- Upright at each corner of a benchtop curing unit's case; 160 a year, four in each unit.
- Datum: the lower end, and the vertical inner edge where the two faces towards the neighbouring corners meet.
- Against each of these faces butts a 38 mm high lower rail. Its M5 screw enters 22 mm up, 16 mm from the edge, into a threaded block inside the post.
- At 165 mm sits a cap, 39 x 39 mm, its outer corner bevelled between 11 mm flats. The top rails share this outline.
- The cap's tenon reaches 14 mm down inside: 25.7 mm square, one corner cut, 4 mm behind both faces. Its M4 thread is 158 mm up, 23 mm from the edge.
- A coated 2 mm wall meets each face 35 to 37 mm from the edge, with no visible screws.
- Load: a quarter of 55 kg, 135 N.

Two lower rails, a cap and two walls meet at this post, and the walls may show no screws. I saw it from the 6063-T6 extrusion of the top rails, because both have the cap's outline and one die then serves both. It is milled to 165 mm, drilled and anodised.

The hollow starts 4 mm behind the inner faces and is 26 mm across, so the 25.7 mm tenon slides in with 0.3 mm play. Each inner face has a slot 2.5 mm wide and 6 mm deep. It traps the edge of a 2 mm wall and leaves 0.5 mm for paint on both sides.

Two 5.5 mm holes pass the rails' M5 screws and one 4.5 mm hole passes the tenon's M4 screw. The load hardly matters: 135 N on about 480 mm² at the screw holes is 0.3 MPa.

The model, in build123d:

```python
"""Post."""

from build123d import *

BOTTOM, TOP = 50, 254
RAIL, RAIL_FLAT, RAIL_ROUND = 39, 11, 2  # section of top rails and posts, the flat at each side of its chamfer, and its edges
SILL = 38  # height of the lower rails
RAIL_Z, SILL_Z = TOP - RAIL, BOTTOM + SILL
HOLLOW_IN, HOLLOW_OUT, HOLLOW_KNEE, HOLLOW_ROUND = 4, 30, 16, 1  # the hollow of the sections, from their inner corner
SLOT_AT, SLOT_W, SLOT_DEEP = 34.8, 2.5, 6  # for the coated walls
TENON_L = 14
TENON_BOLT = 16
TENON_CROSS = 23
CLEAR = {2: 2.4, 3: 3.4, 4: 4.5, 5: 5.5, 8: 9}
DOWN = (Align.CENTER, Align.CENTER, Align.MAX)
PX = (1, 0, 0)
NX = (-1, 0, 0)
PY = (0, 1, 0)
PZ = (0, 0, 1)


def at(x, y, z, way=PZ, across=None):
    """A place whose z axis points along way."""
    return Location(Plane((x, y, z), x_dir=across or (PY if way[0] else PX), z_dir=way))


def drill(screws, d, depth, frame=Location()):
    """Holes under the screws, to a depth below their heads; frame is where the piece stands."""
    with Locations(*[frame.inverse() * screw for screw in screws]):
        Cylinder(d / 2, depth, align=DOWN, mode=Mode.SUBTRACT)


AS_TOP_RAIL, AS_SILL = Pos(0, 0, RAIL_Z) * Rot(90, 0, 0), Pos(0, 0, SILL_Z) * Rot(-90, 0, 0)
LEG_A, LEG_B = Pos(-TENON_L / 2, 0) * Rot(0, 0, 90), Pos(0, -TENON_L / 2)
CORNER_TENONS = [(LEG_A * AS_TOP_RAIL, -1), (LEG_B * AS_TOP_RAIL, 1), (Pos(0, 0, RAIL_Z - TENON_L / 2), -1), (LEG_A * AS_SILL, 1), (LEG_B * AS_SILL, -1)]
CORNER_BOLTS = [tenon * at(TENON_BOLT, TENON_BOLT, end * TENON_L / 2, (0, 0, end)) for tenon, end in CORNER_TENONS]
CROSS_SCREW = at(0, TENON_CROSS, 0, NX)


def hollow_section(play=0):
    """The hollow of rails and posts; with play, the section that slides in it."""
    far, knee = HOLLOW_OUT - play, HOLLOW_KNEE - play / 2
    with BuildSketch(mode=Mode.PRIVATE) as section:
        Polygon((HOLLOW_IN, HOLLOW_IN), (far, HOLLOW_IN), (far, knee), (knee, far), (HOLLOW_IN, far), align=None)
        fillet(section.vertices(), HOLLOW_ROUND + play)
    return section.sketch


def rail_section():
    hollow = hollow_section()
    with BuildSketch(mode=Mode.PRIVATE) as section:
        Polygon((0, 0), (RAIL, 0), (RAIL, RAIL_FLAT), (RAIL_FLAT, RAIL), (0, RAIL), align=None)
        fillet([v for v in section.vertices() if min(v.X, v.Y) > 1], RAIL_ROUND)
        add(hollow, mode=Mode.SUBTRACT)
        with Locations((SLOT_AT + SLOT_W / 2, 0), Pos(0, SLOT_AT + SLOT_W / 2) * Rot(0, 0, 90)):
            Rectangle(SLOT_W, 2 * SLOT_DEEP, mode=Mode.SUBTRACT)
    return section.sketch


with BuildPart() as post:
    extrude(rail_section(), RAIL_Z - BOTTOM)
    drill([Pos(0, 0, RAIL_Z - BOTTOM - TENON_L / 2) * CROSS_SCREW], CLEAR[4], HOLLOW_IN)
    drill(CORNER_BOLTS[3:], CLEAR[5], TENON_L + HOLLOW_IN, Pos(0, 0, BOTTOM))

result = post.part
```
